This arm holds one rib of a robot's sprung fabric shell and also carries the emergency stop button. Five a year.

Datum: centre of the shell's top ring, r outward along the arm, z up. The ring is a 4 mm rod at r 88, z 0. Outside it the shell's fabric slopes down under the arm, through r 93, z −6 and r 135, z −28. Inboard, a 5 mm post stands at r 32 on a disk whose top is at z 0. A lid leaves a slot 12.8 wide and 10.4 high there, and the arm's end must stay slightly loose in it, because a microphone listens to it.

The rib's end is 9 wide, from r 66 to 89 and z −2 to −16, and comes up from below. It has M3 threads at r 72 and 81.

The button needs a 16 mm panel hole and a nut 19 mm across flats. Its panel is centred at r 76, 26 mm to the right as one looks outward from the ring's centre, z 12, facing outward and 25° up. It may be slapped with 200 N. The arm is set down on the ring from above.

The slap on the button is the hard load, because it pushes well to one side of the arm. The button sits in a cup 33 mm across and 16 deep, with a 6 mm panel. A web as deep as the cup joins it to the arm. On the far side a 6 mm foot stands on the ring, so the push is carried on both sides.

The well is 27 mm wide, so a socket fits over the nut.

The inner end is 12 wide and 10 high with a 5.8 mm eye, which leaves it loose on its post. A groove open below drops over the ring, and two small fingers hold it until the rib is screwed in and closes the groove. Beyond the ring, a thin blade 28 mm wide lies over the fabric out to r 138.

It is solid PLA, printed on its side, so the layers run along the blade, round the ring and along the push.

CAD program (CadQuery, mm):

```python
"""Stop branch: the arm that holds a rib and the stop button. The origin is the ring's centre, x runs outward along r, z is up, and the button is on the -y side."""

import math
import cadquery as cq

LAND = 3.5
M3_HOLE = 3.3
M3_BORE = 6.2
POCKET_LEAD_IN = 0.7
GORES = 8
RING_R = 88
RING_D = 4
RIB_W = 9
RIB_D = 8
RIB_TOP = -8
TENON_R, TENON_TOP, TENON_LOW, RIB_SCREWS = (66, 89), -RING_D / 2, RIB_TOP - RIB_D, (72, 81)
BLADE_W, BLADE_T, BLADE_TIP, HUMP_R, HUMP_W, RING_PLAY = 28, 3, 138, 5, 24, 0.25
SNAP_BARB, FINGER_R, FINGER_T, FINGER_ANGLES = 0.7, 83.6, 1.6, (6, 8.5)
SOCKET_R, SOCKET_WALL, RIB_PLAY = (TENON_R[0], 84.5), 3, 0.2
SOCKET_HALF, SOCKET_FLOOR = RIB_W / 2 + SOCKET_WALL, TENON_LOW + 0.5
TIP_R, TIP_T, TIP_POST, TIP_PLAY, ARM_LOW, ARM_HIGH = 6, 10, 5, 0.4, -3.5, 5.8
FRONT_TIP = (32, 0)
STOP_AT = (76, -26, 12)
STOP_TILT = 65
STOP_TOE = 10
STOP_POD = 33
STOP_PANEL = 6
STOP_DEEP, STOP_WELL, STOP_WEB, STOP_FOOT = 16, 27, (5, 22), (6, 7, 9)  # the well takes a socket for the nut; where the web meets the arm; the foot's width, front and back
STOP_THREAD = 16
DISK_R = 45


def block(x, y, z):
    """A box between the given pairs of limits."""
    return cq.Workplane(origin=(x[0], y[0], z[0])).box(x[1] - x[0], y[1] - y[0], z[1] - z[0], centered=False)


def polar(r, degrees):
    return r * math.cos(math.radians(degrees)), r * math.sin(math.radians(degrees))


def turned(degrees):
    """The upright workplane through the ring's axis at this angle, x outward and y up."""
    c, s = polar(1, degrees)
    return cq.Workplane(cq.Plane((0, 0, 0), (c, s, 0), (s, -c, 0)))


def sector(start, points, angle):
    """An outline revolved about the ring's axis from the start angle."""
    return turned(start).polyline(points).close().revolve(angle, (0, 0), (0, 1))


def branch_blade():
    """The blade that lies over the fabric, the hump round the ring, and the block for the rib."""
    under = [(RING_R + 1, -2.5), (112, -11), (BLADE_TIP, -26.2)]
    over = [(RING_R + 2, BLADE_T - 2), (113.5, BLADE_T - 11), (BLADE_TIP, BLADE_T - 25.2)]
    side = (
        cq.Workplane("XZ")
        .moveTo(*under[0])
        .threePointArc(under[1], under[2])
        .lineTo(*over[2])
        .threePointArc(over[1], over[0])
        .close()
        .extrude(BLADE_W, both=True)
        .edges("|Y")
        .edges(">X")
        .fillet(1)
    )
    plan = (
        cq.Workplane("XY")
        .polyline([(RING_R - 4, -HUMP_W / 2), (112, -BLADE_W / 2), (BLADE_TIP, -BLADE_W / 2), (BLADE_TIP, BLADE_W / 2), (112, BLADE_W / 2), (RING_R - 4, HUMP_W / 2)])
        .close()
        .extrude(40, both=True)
        .edges("|Z")
        .edges(">X")
        .fillet(4)
    )
    hump = cq.Workplane("XZ", origin=(RING_R - 0.3, 0, 0.5)).circle(HUMP_R).extrude(HUMP_W / 2, both=True)
    return side.intersect(plan).union(hump).union(block(SOCKET_R, (-SOCKET_HALF, SOCKET_HALF), (SOCKET_FLOOR, 0)))


def branch_arm(r, width, low, high):
    """The arm, from this section out to the hump."""
    return (
        cq.Workplane("YZ", origin=(r, 0, 0))
        .moveTo(0, (low + high) / 2)
        .rect(width, high - low)
        .workplane(offset=RING_R - 2 - r)
        .moveTo(0, (ARM_LOW + ARM_HIGH) / 2)
        .rect(HUMP_W, ARM_HIGH - ARM_LOW)
        .loft()
    )


def ring_way():
    """A groove for the ring that is open below."""
    half = (RING_D + RING_PLAY) / 2
    inner, outer = RING_R - half, RING_R + half
    return (
        turned(-15)
        .moveTo(outer, 0)
        .threePointArc((RING_R, half), (inner, 0))
        .lineTo(inner, -2.6)
        .lineTo(inner - 2.4, -2.6)
        .lineTo(inner - 2.4, -5)
        .lineTo(outer + 0.6, -5)
        .lineTo(outer, -2)
        .close()
        .revolve(30, (0, 0), (0, 1))
    )


def rib_slot(body):
    """Open below, so that the branch is set down over its rib; two screws hold the tenon against the roof"""
    half = RIB_W / 2 + RIB_PLAY
    slot = [(half, TENON_TOP), (half, SOCKET_FLOOR + 1), (half + POCKET_LEAD_IN, SOCKET_FLOOR), (half + POCKET_LEAD_IN, TENON_LOW - 1)]
    tenon = (
        cq.Workplane("YZ", origin=(TENON_R[0] - RIB_PLAY, 0, 0))
        .polyline(slot + [(-y, z) for y, z in reversed(slot)])
        .close()
        .extrude(TENON_R[1] - TENON_R[0] + 2 * RIB_PLAY)
    )
    body = body.cut(tenon)
    body = body.cut(block((RING_R - RING_D / 2 + 0.2, TENON_R[1] + RIB_PLAY), (-half, half), (TENON_TOP, TENON_TOP / 2)))  # opens the ring's hole onto the tenon
    seats = cq.Workplane(origin=(0, 0, TENON_TOP + LAND)).pushPoints([(r, 0) for r in RIB_SCREWS])
    holes = seats.circle(M3_HOLE / 2).extrude(-(LAND + 1))
    seats = cq.Workplane(origin=(0, 0, TENON_TOP + LAND)).pushPoints([(r, 0) for r in RIB_SCREWS])
    heads = seats.circle(M3_BORE / 2).extrude(2 * TIP_T)
    return body.cut(holes).cut(heads)


def snap_fingers(body):
    """Two fingers rise from ledges on the block. Their barbs catch under the ring until the rib is screwed in"""
    back, barb, root, (near, far) = FINGER_R - FINGER_T, RING_R - RING_D / 2 + RING_PLAY / 2 + SNAP_BARB, SOCKET_FLOOR + 2.5, FINGER_ANGLES
    finger = [(back, root), (FINGER_R, root), (FINGER_R, -7), (barb - 0.9, -4.9), (barb, -2.3), (barb, -1.8), (barb - 0.8, -0.9), (back + 2.5, -0.9), (back, -6)]
    for side in (-1, 1):
        room = [(back - 1, -6), (RING_R, -6), (RING_R, 0), (back + 1, 0), (back - 1, -2)]
        body = body.cut(sector(min(side * (near - 0.5), side * 12), room, 12.5 - near))
    ledge = [(back - 2, SOCKET_FLOOR), (FINGER_R, SOCKET_FLOOR), (FINGER_R, root), (back - 2, root)]
    body = body.union(sector(-far, ledge, 2 * far))
    for start in (near, -far):
        body = body.union(sector(start, finger, far - near))
    return body


def stop_frame():
    """The stop button's panel. Its centre stands inside the ring, and it faces outward and up."""
    toe = cq.Location((0, 0, 0), (0, 0, 1), -STOP_TOE)
    tilt = cq.Location((0, 0, 0), (0, 1, 0), STOP_TILT)
    return cq.Plane(cq.Location(STOP_AT) * toe * tilt)


def stop_pod(body):
    """A cup with the panel for its floor, which bears a slap of 200 N. A web as deep as the cup joins one side to the arm, and a foot on the other stands on the ring"""
    panel, half, (wide, front, back) = stop_frame(), STOP_POD / 2, STOP_FOOT
    cup = (
        cq.Workplane(panel)
        .moveTo(*polar(half, 120))
        .threePointArc((-half, 0), (math.sqrt(half**2 - (STOP_WELL / 2) ** 2), -STOP_WELL / 2))
        .lineTo(half, -STOP_WELL / 2)
        .lineTo(half, STOP_WEB[1])
        .lineTo(*STOP_WEB)
        .close()
        .extrude(-STOP_DEEP)
    )
    foot = (
        cq.Workplane(cq.Plane(panel.toWorldCoords((0, -STOP_WELL / 2, 0)), panel.xDir, panel.yDir * -1))
        .polyline([(0, 0), (0, -back), (half, -back), (half, front), (half / 2, front)])
        .close()
        .extrude(wide)
    )
    well = cq.Workplane(panel).workplane(offset=-STOP_PANEL).circle(STOP_WELL / 2).extrude(-STOP_DEEP)
    thread = cq.Workplane(panel).circle((STOP_THREAD + 0.3) / 2).extrude(-STOP_PANEL)
    seat = (RING_D + RING_PLAY) / 2
    groove = (  # it widens downward, to lead the ring in
        turned(-360 / GORES)
        .moveTo(RING_R + seat, 0)
        .threePointArc((RING_R, seat), (RING_R - seat, 0))
        .lineTo(RING_R - seat - 2, -10)
        .lineTo(RING_R + seat + 2, -10)
        .close()
        .revolve(33, (0, 0), (0, 1))
    )
    return body.union(cup).union(foot).cut(well).cut(thread).cut(groove)


def arm_top():
    """A frame on the arm's flat top, x outward."""
    a, b = cq.Vector(DISK_R + 1, 0, FRONT_TIP[1] + TIP_T), cq.Vector(RING_R - 2, 0, ARM_HIGH)
    out = (b - a).normalized()
    return cq.Plane((a + b) * 0.5, out, out.cross(cq.Vector(0, 1, 0)))


r, z = FRONT_TIP
body = branch_blade()
body = body.union(branch_arm(DISK_R + 1, 2 * TIP_R, z, z + TIP_T))
body = body.union(block((r, DISK_R + 1), (-TIP_R, TIP_R), (z, z + TIP_T)))
body = body.union(cq.Workplane(origin=(r, 0, z)).circle(TIP_R).extrude(TIP_T))
body = body.cut(cq.Workplane(origin=(r, 0, z)).circle(TIP_POST / 2 + TIP_PLAY).extrude(TIP_T))
brace = (
    cq.Workplane("XZ")
    .polyline([(DISK_R + 2, z + 1), (DISK_R + 2, z), (SOCKET_R[0] - 2, SOCKET_FLOOR), (SOCKET_R[0] + 2, SOCKET_FLOOR), (SOCKET_R[0] + 2, z + 1)])
    .close()
    .extrude(TIP_R, both=True)
)
body = body.union(brace)
recess = cq.Sketch().polygon([(-14, -1.8), (14, -7.5), (14, 7.5), (-14, 1.8), (-14, -1.8)]).vertices().fillet(1)
body = body.cut(cq.Workplane(arm_top()).placeSketch(recess).extrude(-2))
body = stop_pod(body)
body = body.cut(ring_way())
body = snap_fingers(body)
body = rib_slot(body)

result = body
```
